On a 75 kg cleaning robot the rear of the top rim is also the handle: it pulls up by 190 mm on two upright 16 mm tubes, and one of two people lifts the machine by it with up to 400 N. Measured from the floor and the drive axle, the tubes stand 78 mm each side of the centreline and 130 mm behind the axle, end at 660 mm and are drilled for 3 mm cross pins at 646.5 mm. Stowed, the part continues the top cover's rim, which is 40 mm wide, 667 mm high, rounded by 25 mm and ends 60 mm behind the axle, with its rear face at 157 mm; a lit strip lies below 636.5 mm, a lid fills the space inside the rim, and 4,000 are needed a year.

The part has to look like the rim and work as a handle, so it is a moulded channel, open below, with walls of about 3 mm. PC-ABS is tougher than plain ABS, which suits a piece that people lift by.

A bare channel would not be fit to lift by. The hand would bear on its two lower edges alone, which are 3 and 2.6 mm wide: over a hand's breadth of 85 mm that is 400/(5.6 × 85) = 0.84 MPa, and fingers begin to hurt at about 0.5 MPa. So 25 ribs, 5 mm apart, cross the channel between the sockets. They end 0.3 mm above the edges, so that none stands proud. The hand covers 17 of them, each 1.3 × 35 mm at its tip, which leaves 400/(17 × 1.3 × 35 + 5.6 × 85) = 0.32 MPa. The tips are rounded by 0.5 mm and the edges, on their outer sides, by 1 mm; at the skin this widens the seam over the lit strip from 1 to 2 mm. The ribs are moulded in one with the channel and leave the mould with its core. At their roots they are 1.75 mm thick, just under 60% of the wall, to keep sink marks off the top.

Each tube ends in a socket moulded into the channel. Its bore narrows from 16.7 mm at the mouth to about 16.3 mm at the tube's end, which releases the core and still centres the tube. A cross pin carries the pull. Each pin takes 200 N on two socket walls of 2.2 mm: 200/(2 × 2.2 × 3) = 15 MPa, well within the plastic's strength. The pin holes lie across the mould's pull and are drilled.

Inner corners are rounded by 1 to 1.5 mm against cracking, except in two places. Where a tube's square end seats, the corner stays sharp, but the socket's wall there bears only 200 N on 145 mm², or 1.4 MPa. Where the ribs meet the channel, the corners stay sharp as well: a lift bends the channel by 11 N m, which on a section modulus of some 1,050 mm³ at the lower edges makes 10.5 MPa, and even three times that at a sharp corner, 32 MPa, is within the plastic's strength of about 50 MPa. The ends stay 2 to 4 mm clear of the top cover, so the handle rises without rubbing.

The part in CadQuery (millimetres):

```python
"""Handle grip."""

import math
import cadquery as cq

WALL, TAPER, DRAFT = 3, 4.4, 1
FOOT_Z = 215
RIM_Z = 637.5
TOP_Z = 667
BODY_SIDES = [(0, -351, -90, 900), (255, 10, 0, 3500), (0, 189, 90, 700), (-255, 10, 180, 3500)]
BODY_CORNERS = [108, 180, 180, 108]
RIM_R = 25
RIM_WIDTH = 40
HANDLE_Y = 61
HANDLE_TUBES = [(s * 78, 130) for s in (1, -1)]
TUBE_D = 16
TUBE_Z = 660
GRIP_PIN_Z = RIM_Z + 9
EDGE_R = 1  # on the lower edges, for the hand
RIBS_X = [5 * k for k in range(-12, 13)]  # between the sockets
RIB_T, RIB_TIP_R, RIB_SHORT = 1.8, 0.5, 0.3  # thickness at the top, rounding of the tip, and how far it ends above the lower edges


def tan(degrees):
    return math.tan(math.radians(degrees))


def leaning(at, lean):
    """Sketch plane that looks forward and leans back."""
    return cq.Plane(origin=at, xDir=(1, 0, 0), normal=(0, -1, tan(lean)))


def plan_runs(sides, corners, grow=0):
    """Arcs (start, end, centre) of a plan of crowned sides that are joined by tangent corner arcs, offset outward by grow."""
    circles = []
    for x, y, heading, r in sides:
        angle = math.radians(heading)
        circles.append((cq.Vector(x - r * math.cos(angle), y - r * math.sin(angle)), r))
    joins = []
    for (c1, r1), (c2, r2), r in zip(circles, circles[1:] + circles[:1], corners):
        span, way = (c2 - c1).Length, (c2 - c1).normalized()
        along = (span ** 2 + (r1 - r) ** 2 - (r2 - r) ** 2) / (2 * span)
        centre = c1 + way * along + cq.Vector(-way.y, way.x) * math.sqrt((r1 - r) ** 2 - along ** 2)
        joins.append((centre, r, (centre - c1).normalized(), (centre - c2).normalized()))
    arcs = [arc for circle, before, join in zip(circles, joins[-1:] + joins, joins) for arc in ((*circle, before[3], join[2]), join)]
    return [(c + a * (r + grow), c + b * (r + grow), c) for c, r, a, b in arcs]


def rim(runs, z=0):
    up = cq.Vector(0, 0, z)
    edges = []
    for a, b, c in runs:
        middle = c + (a - c + b - c).normalized() * (a - c).Length
        edges.append(cq.Edge.makeThreePointArc(a + up, middle + up, b + up))
    return cq.Wire.assembleEdges(edges)


def frustum(low, z0, high, z1):
    """The solid between two offsets of one outline: planes and cones only."""
    bottom, top = cq.Vector(0, 0, z0), cq.Vector(0, 0, z1)
    faces = [cq.Face.makeFromWires(rim(low, z0)), cq.Face.makeFromWires(rim(high, z1))]
    for (a, b, centre), (p, _, _) in zip(low, high):
        sweep = math.degrees((a - centre).getAngle(b - centre))
        section = cq.Wire.makePolygon([a + bottom, p + top, a + top], close=True)
        wedge = cq.Solid.revolve(section, [], sweep, centre, centre + cq.Vector(0, 0, 1))
        faces.append(cq.Workplane(obj=wedge).faces("%CONE").val())
    return cq.Workplane(obj=cq.Solid.makeSolid(cq.Shell.makeShell(faces)))


def pin(z, spot, d, depth, draft=DRAFT):
    """A round boss or core pin, d across at z, that narrows as it goes up."""
    return cq.Workplane(obj=cq.Solid.makeCone(d / 2, d / 2 - depth * tan(draft), depth, cq.Vector(*spot, z), cq.Vector(0, 0, 1)))


def behind(plane):
    return cq.Workplane(plane).rect(1600, 1600).extrude(-900)


def creases(solid):
    """The edges at which two faces meet at an angle."""
    found = []
    for edge in solid.Edges():
        middle = edge.positionAt(0.5)
        normals = [face.normalAt(middle) for face in solid.Faces() if any(edge.isSame(e) for e in face.Edges())]
        if math.degrees(normals[0].getAngle(normals[-1])) > 20:
            found.append(edge)
    return found


def body_plan(z, grow=0):
    return plan_runs(BODY_SIDES, BODY_CORNERS, grow - (z - FOOT_Z) * tan(TAPER))


def body(grow, z0, z1):
    return frustum(body_plan(z0, grow), z0, body_plan(z1, grow), z1)


def crown_form(grow=0):
    """The rounded top, of which cover and handle are cut."""
    return body(grow + 0.5, RIM_Z + 2 * grow, TOP_Z + grow).edges(">Z").fillet(RIM_R + grow)


def inside_rim(grow, z0, z1):
    """What the rim encloses; it widens upward."""
    low, high = (body_plan(RIM_Z, grow - RIM_WIDTH - (TOP_Z - z) * tan(DRAFT)) for z in (z0, z1))
    return frustum(low, z0, high, z1)


def grip_room():
    room = (
        crown_form(-WALL)
        .cut(inside_rim(WALL - 0.4, RIM_Z - 20, TOP_Z))
        .intersect(behind(leaning((0, HANDLE_Y + 4, TOP_Z), DRAFT)))
    )
    return room.newObject([e for e in creases(room.val()) if e.BoundingBox().zmax > RIM_Z]).fillet(WALL / 2)


def hand_rib():
    """A rib across the channel, on which the hand bears; it narrows downward to a rounded tip."""
    low = RIM_Z + RIB_SHORT
    tip = RIB_T - 2 * (TOP_Z - low) * tan(0.5)
    return (
        cq.Workplane("XZ", origin=(0, 160, 0))
        .polyline([(-tip / 2, low), (tip / 2, low), (RIB_T / 2, TOP_Z), (-RIB_T / 2, TOP_Z)])
        .close()
        .extrude(60)
        .faces("<Z")
        .edges("|Y")
        .fillet(RIB_TIP_R)
    )


def at_socket_root(edge):
    """Whether the edge lies where a socket meets the top."""
    at = edge.Center()
    return at.z > 655 and any(abs(at.x - x) < 11 and abs(at.y - y) < 11 for x, y in HANDLE_TUBES)


drilled = True

grip = (
    crown_form()
    .cut(inside_rim(0, RIM_Z - 1, TOP_Z + 1))
    .edges("<Z")
    .fillet(EDGE_R)
    .intersect(behind(leaning((0, HANDLE_Y + 1.8, TOP_Z), DRAFT)))
    .cut(grip_room())
)

within_walls = crown_form(-1.2)
for spot in HANDLE_TUBES:  # sockets for the tubes
    grip = grip.union(pin(RIM_Z, spot, TUBE_D + 4.8, 27.2, -0.5).intersect(within_walls))
grip = grip.newObject([e for e in creases(grip.val()) if at_socket_root(e)]).fillet(WALL / 3)

rib = hand_rib()
rib_end = inside_rim(1.2, RIM_Z - 1, TOP_Z + 1)
for x in RIBS_X:  # each runs into the walls and the top
    grip = grip.union(rib.translate((x, 0, 0)).intersect(within_walls).cut(rib_end))

for spot in HANDLE_TUBES:
    grip = grip.cut(pin(RIM_Z, spot, TUBE_D + 0.7, TUBE_Z - RIM_Z, 0.55))
    grip = grip.cut(pin(TUBE_Z, spot, TUBE_D - 3, 3).faces(">Z").edges().fillet(WALL / 3))

if drilled:
    grip = grip.cut(
        cq.Workplane("XZ", origin=(0, 100, 0))
        .pushPoints([(x, GRIP_PIN_Z) for x, y in HANDLE_TUBES])
        .circle(3 / 2)
        .extrude(-43)
    )

result = grip
```
